This is the tray of a hinged tissue cassette, 10 million a year: 40 x 28 mm outside, or 41 mm long over its hinge, with a 45 degree label face in front and a perforated floor that holds back 1.2 mm fragments in formalin, ethanol, xylene and 65 °C wax. The lid lands on the rim, 5.9 mm above the sole; measured forward from the rim's rear edge and down from the rim, its 1.4 mm post lies at 0.2 and 1.7 mm, on 1 mm arms 5.7 mm either side of the middle, and its 26 mm wide skirt runs from 2.3 to 31.7 mm, 1.5 mm deep. Two stops on the skirt's front, 1.5 mm wide and 6 mm either side of the middle, reach to 31.95 mm and place the lid by the compartment's front wall. The post enters from behind and must be braked when open, not when shut, when a 0.25 mm scallop in its middle faces up; an 8 mm wide tongue with a 12 mm root hangs from 33.4 to 34.1 mm, its barb pointing rearward to 33.0 mm, 1.85 mm down. Without its lid, the tray is later set on a wax mould, and its rim seats in a microtome's clamp, so the hinge may not stand above the rim.

The tray must pass liquid, hold tissue, and give the lid a hinge and a catch. Acetal withstands the liquids and wax, and injection moulding forms the pores and both mechanisms in one shot.

- The compartment is 30 x 26.4 x 5 mm, which leaves the skirt 0.2 mm a side and 0.3 mm at the ends, but only 0.05 mm at its two stops, so that the front wall sets the barb's bite. Its 0.9 mm floor has 224 pores, 1 mm square, eight of them notched by the four ejector pads.
- A hood covers the post, and two cradles with 0.15 mm beads hold its ends. Hood and cradles are staggered, so a straight-pull mould makes them without slides.
- A rib under the hood reaches 0.15 mm into the post's path and brakes it. The scallop clears the rib when the lid is shut.
- A bevel inside the rear rim lets the skirt swing out.
- The front slot, 12.8 x 1.2 mm, clears the tongue's root. Its shoulder, 1.7 mm down, leaves the barb 0.1 mm of play.
- The wedge under the label face is hollow, which keeps its walls thin, and two gussets brace it.

The part in build123d (millimetres):

```python
"""Base; x runs forward from the rim's rear edge and z up from the sole, so the rim lies at z = 5.9."""

from math import cos, radians, sin, tan
from build123d import *

LENGTH, WIDTH, HEIGHT = 40, 28, 5.9
WALL, PLATE = 0.9, 0.8
FLOOR = 0.9
DRAFT, SHUT_OFF = 1, 3  # degrees: on walls, and where steel closes on steel
CORNER_R, EDGE_R, ROOT_R = 1.5, 0.3, 0.2
WELL_X, WELL_L, WELL_W, WELL_R = 17, 30, 26.4, 0.3
REAR_X, LIP_Z, LIP_STEP = 0.9, 3.6, 0.4
LEDGE_X, FACE_ANGLE = 35, 45
SEAM_X, SEAM_ANGLE, SEAM_STEP = 34, 15, 0.15
SLOT_X, SLOT_L, SLOT_W = 33.25, 1.2, 12.8
CATCH_DROP = 1.7  # from the rim to the shoulder that takes the barb
GUSSET_Y, GUSSET_Z, GUSSET_T = 9, 0.6, 1  # two gussets in the hollow under the writing face
PORE, PITCH, COLUMNS, ROWS = 1, 1.75, 8, 7
RIB_W, RIB_H = 1.3, 0.6
PAD_D = 1.5
BOSS_X, BOSS_D, BOSS_H = 7.3, 1.2, 0.1
DIMPLE_D, DIMPLE_H, GATE_D, VESTIGE = 1.6, 0.3, 0.6, 0.1  # the pin gate's vestige is sunk in a dimple
HINGE_X, POST_D = 0.2, 1.4  # the axis from the rear lip, and the post on it
PLAY = 0.2  # round the post, the arms and the skirt's sides
KNUCKLE_W, KNUCKLE_REACH, KNUCKLE_R = 10, 1.2, 0.6
BRAKE_W, BRAKE_BOW = 2.5, 0.15  # a rib in the knuckle bows the post of the open lid, which stays where it is left
ARM_W = 1
ARM_RISE = 25
CRADLE_REACH = 0.9
BEAD_X, BEAD_R, BEAD_H = 0.7, 0.25, 0.15  # the post's ends snap in over a bead on each cradle
MOUTH = 0.5  # lead-in of the slits
RELIEF_L, RELIEF_H = 1, 1.2  # bevel that thins the rear lip and lets the skirt swing out
SKIRT_END_GAP = 0.3
SLOPE, SHUT_SLOPE = tan(radians(DRAFT)), tan(radians(SHUT_OFF))
POST_R = POST_D / 2
SEAT_R = POST_R + PLAY
HINGE_DROP = SEAT_R + PLATE  # the knuckle's roof is flush with the rim, which seats in the microtome's clamp
HINGE_Z = HEIGHT - HINGE_DROP
WELL_REAR, WELL_FRONT = WELL_X - WELL_L / 2, WELL_X + WELL_L / 2
SLIT_W = ARM_W + 2 * PLAY
ARM_Y = (KNUCKLE_W + SLIT_W) / 2
FIELD_L, FIELD_W = (COLUMNS - 1) * PITCH + PORE, (ROWS - 1) * PITCH + PORE
SKIRT_REAR = WELL_REAR + SKIRT_END_GAP
BEAD = Vector(-BEAD_X, BEAD_H - BEAD_R - POST_R)
FROM_REAR = (Align.MIN, Align.CENTER)


def facing_down(z):
    return Plane((0, 0, z), x_dir=(1, 0, 0), z_dir=(0, 0, -1))


def pores(depth):
    """The steel posts of four fields of square pores; an ejector pad lies at the outer end of each field."""
    with BuildSketch(Plane((WELL_X, 0, 0))) as fields:
        with GridLocations(FIELD_L + RIB_W, FIELD_W + RIB_W, 2, 2), GridLocations(PITCH, PITCH, COLUMNS, ROWS):
            Rectangle(PORE, PORE)
        with GridLocations(2 * FIELD_L + RIB_W - PORE - PITCH, FIELD_W + RIB_W, 2, 2):
            Circle(PAD_D / 2, mode=Mode.SUBTRACT)
    return extrude(fields.sketch, amount=depth, taper=DRAFT, mode=Mode.PRIVATE)


def seam():
    """The slanted step in the side walls, where the parting drops from the rim to the sole."""
    return Plane((SEAM_X, 0, 0), z_dir=(1, 0, tan(radians(SEAM_ANGLE))))


def tray():
    """The outside of the compartment: drafted walls that lean out to a lip at the rear."""
    lip_x = REAR_X - LIP_Z * SLOPE
    levels = [(0, REAR_X), (LIP_Z, lip_x), (LIP_Z + LIP_STEP, lip_x - LIP_STEP), (HEIGHT - PLATE, PLATE * SLOPE), (HEIGHT, 0)]
    with BuildPart() as body:
        for z, rear in levels:
            with BuildSketch(Plane.XY.offset(z)), Locations((rear, 0)):
                RectangleRounded(LENGTH - rear, WIDTH - 2 * (HEIGHT - z) * SLOPE, CORNER_R, align=FROM_REAR)
        loft(ruled=True)
        fillet(body.edges().group_by(Axis.Z)[-1], EDGE_R)
        split(bisect_by=seam(), keep=Keep.BOTTOM)
    return body.part


def wedge(inset):
    """The block under the ledge and the writing face, set in from the outside by inset."""
    face = Plane((LEDGE_X, 0, HEIGHT), z_dir=(sin(radians(FACE_ANGLE)), 0, cos(radians(FACE_ANGLE))))
    with BuildPart() as body:
        with BuildSketch(), Locations((WELL_X, 0)):
            RectangleRounded(LENGTH - WELL_X - inset, WIDTH - 2 * (SEAM_STEP + inset), CORNER_R - inset, align=FROM_REAR)
        extrude(amount=HEIGHT - inset, taper=DRAFT)
        split(bisect_by=face.offset(-inset), keep=Keep.BOTTOM)
    return body.part


def nose():
    """Ledge and writing face, with rounded edges."""
    with BuildPart() as body:
        add(wedge(0))
        fillet([edge for edge in body.edges() if edge.bounding_box().min.Z > EDGE_R], EDGE_R)
        split(bisect_by=seam(), keep=Keep.TOP)
    return body.part


def hollow():
    # The room under the writing face, open below, less its gussets and the latch shoulder
    with BuildPart() as room:
        add(wedge(WALL))
        split(bisect_by=Plane((WELL_FRONT + PLATE, 0, HEIGHT), z_dir=(1, 0, -SLOPE)), keep=Keep.TOP)
        with BuildSketch(facing_down(HEIGHT)), Locations((LEDGE_X, GUSSET_Y), (LEDGE_X, -GUSSET_Y)):
            Rectangle(2 * (LENGTH - LEDGE_X), GUSSET_T)
        extrude(amount=HEIGHT - GUSSET_Z, taper=DRAFT, mode=Mode.SUBTRACT)
        with BuildSketch(facing_down(HEIGHT)), Locations((SLOT_X, 0)):
            Rectangle(SLOT_L, SLOT_W - WALL)
        extrude(amount=CATCH_DROP, taper=DRAFT, mode=Mode.SUBTRACT)
    return room.part


def slits():
    """Room for the lid's two arms: flared at the rear, its floor the cradle with its bead, rising toward the compartment."""
    deep = HINGE_DROP + POST_R + WALL
    half = SLIT_W / 2 + (HINGE_DROP + POST_R) * SHUT_SLOPE
    rear, front = -KNUCKLE_REACH - MOUTH, SKIRT_REAR - HINGE_X
    with BuildPart() as room:
        with BuildSketch(Plane.XY.offset(HEIGHT)):
            with Locations((HINGE_X, ARM_Y)):
                Polygon((front, -half), (front, half), (MOUTH - HINGE_X, half), (-HINGE_X - MOUTH, half + 2 * MOUTH), (rear, half + 2 * MOUTH),
                        (rear, -half - 2 * MOUTH), (MOUTH - KNUCKLE_REACH, -half), align=None)
            mirror(about=Plane.XZ)
        extrude(amount=-deep, taper=SHUT_OFF)
        with BuildSketch(Plane.XZ.shift_origin((HINGE_X, 0, HINGE_Z))):
            Polygon((rear, -deep), (front, -deep), (front, (front - POST_R) * tan(radians(ARM_RISE)) - POST_R), (POST_R, -POST_R),
                    (rear, -POST_R), align=None)
            with Locations(BEAD):
                Circle(BEAD_R)
        extrude(amount=WIDTH / 2, both=True, mode=Mode.SUBTRACT)
    return room.part


def dimple(plane):
    """The recess that keeps a gate's vestige below the face."""
    with BuildPart() as recess:
        with BuildSketch(plane):
            Circle(DIMPLE_D / 2)
        extrude(amount=DIMPLE_H, taper=45)
        with BuildSketch(plane.offset(DIMPLE_H - VESTIGE)):
            Circle(GATE_D / 2)
        extrude(amount=VESTIGE, mode=Mode.SUBTRACT)
    return recess.part


hinge = Plane.XZ.shift_origin((HINGE_X, 0, HINGE_Z))
with BuildPart() as base:
    add([tray(), nose()])
    add(hollow(), mode=Mode.SUBTRACT)

    # Compartment, and ribs with their ejector bosses
    with BuildSketch(facing_down(HEIGHT)), Locations((WELL_X, 0)):
        RectangleRounded(WELL_L, WELL_W, WELL_R)
    extrude(amount=HEIGHT - FLOOR, taper=DRAFT, mode=Mode.SUBTRACT)
    fillet(base.edges(Select.LAST).group_by(Axis.Z)[0], ROOT_R)
    with BuildSketch(Plane.XY.offset(FLOOR)), Locations((WELL_X, 0)):
        Rectangle(WELL_L, RIB_W)
        Rectangle(RIB_W, WELL_W)
    extrude(amount=RIB_H, taper=DRAFT)
    with BuildSketch(Plane.XY.offset(FLOOR + RIB_H)), Locations((WELL_X - BOSS_X, 0), (WELL_X + BOSS_X, 0)):
        Circle(BOSS_D / 2)
    extrude(amount=BOSS_H, taper=DRAFT)

    # Latch slot
    with BuildSketch(facing_down(HEIGHT)), Locations((SLOT_X, 0)):
        Rectangle(SLOT_L, SLOT_W, align=FROM_REAR)
    extrude(amount=CATCH_DROP, taper=DRAFT, mode=Mode.SUBTRACT)

    # Knuckle: a hood over the post, open to the rear and below
    with BuildSketch(hinge):
        RectangleRounded(2 * KNUCKLE_REACH, 2 * HINGE_DROP, KNUCKLE_R)
    extrude(amount=ARM_Y, both=True)
    with BuildSketch(hinge):
        with BuildLine():
            RadiusArc((0, SEAT_R), (SEAT_R, 0), SEAT_R)
            Polyline((SEAT_R, 0), (SEAT_R + HINGE_Z * SLOPE, -HINGE_Z), (-HINGE_DROP, -HINGE_Z), (-HINGE_DROP, SEAT_R), (0, SEAT_R))
        make_face()
    extrude(amount=ARM_Y, both=True, mode=Mode.SUBTRACT)

    # Brake rib with a lead-in
    with BuildSketch(hinge):
        Polygon((-KNUCKLE_REACH, SEAT_R), (BEAD.X, POST_R - BRAKE_BOW), (SEAT_R, POST_R - BRAKE_BOW), (SEAT_R, SEAT_R), align=None)
    extrude(amount=BRAKE_W / 2, both=True)

    # Cradles under the ends of the post
    for side in (1, -1):
        with BuildSketch(hinge.offset(side * ARM_Y)):
            Polygon((-CRADLE_REACH, 0), (-CRADLE_REACH + SLOPE, -POST_R - PLATE), (POST_D, -POST_R - 2 * PLATE), (POST_D, 0), align=None)
        extrude(amount=SLIT_W / 2, both=True)
    add(slits(), mode=Mode.SUBTRACT)
    with BuildSketch(Plane.XZ), Locations((WELL_REAR, HEIGHT)):
        Polygon((-RELIEF_L, 0), (RELIEF_L, -2 * RELIEF_H), (RELIEF_L, 0), align=None)
    extrude(amount=WELL_W / 2 - 2 * RELIEF_H * SLOPE, both=True, mode=Mode.SUBTRACT)

    add(dimple(Plane((WELL_X, 0, 0))), mode=Mode.SUBTRACT)
    add(pores(FLOOR).mirror(Plane.XY.offset(FLOOR / 2)), mode=Mode.SUBTRACT)

result = base.part
```
